Two steel ribs stand inside the nose of a sweeper, just inboard of the seams between its plastic panels. Small tabs on the ribs' edges hold the panels on both sides of each seam.

- Each tab is welded to a flat, 26 mm long, on the edge of a 4 mm thick rib.
- Measured outward from the rib's face, one panel screw sits at 6 mm and the next at 36 mm, with the seam between them at 26. Two of the ten tabs point inward, and use only the screw at 6 mm.
- The screws are M5 and enter at least 6.5 mm. Their far side can't be reached.
- Somebody leaning on the nose puts 300 N on the outer screw.
- Rain gets in through the seams.

We need 2,000 a year.

With no access behind, the tab has to be its own nut. A 6 mm plate of mild steel gives an M5 thread seven turns. It is laser-cut to 24 x 50 mm, with two tapped holes 30 mm apart, and powder-coated with the frame, its threads plugged against the powder.

The holes lie symmetrically, so the same tab serves on the left, on the right and turned inward. At 2,000 a year one shape and one drilling jig are worth having.

The load acts at the outer hole. The tab's weakest section runs through the inner one, 30 mm away, where 19 mm of width is left: 300 × 30 / 114 = 79 MPa. The weld beside that hole must stay small, as only 3.5 mm lie between the rib's face and the hole's edge.

The rib is worse off than the tab. The load acts 38 mm from the middle of its 4 mm sheet, and over the tab's 24 mm that makes 300 × 38 / 64 = 178 MPa, where mild steel yields at 235. Leaning presses the tab down on the weld beside the hole and pulls at the rib's other face, where the tab ends flush. So that side needs a seam too, over the 18 mm between the tab's rounded corners and 2 mm deep: 300 × 36 / 3 = 3,600 N on 36 mm² is 100 MPa.

The model, in CadQuery:

```python
"""Panel tab. The origin is the middle of the face that lies on the rib, and z points out to the panels.
The rib's face is at y = -21, so the screws at 6 and 36 mm from it are at y = -15 and 15."""

import cadquery as cq

SIDES = (-1, 1)  # toward the rib, away from it
TAB = (24, 50, 6)
TAB_HOLE = 15

result = (
    cq.Workplane("XY")
    .box(*TAB, centered=(True, True, False))
    .edges("|Z")
    .fillet(3)
    .faces(">Z")
    .workplane(origin=(0, 0, 0))
    .pushPoints([(0, s * TAB_HOLE) for s in SIDES])
    .hole(5)
)
```
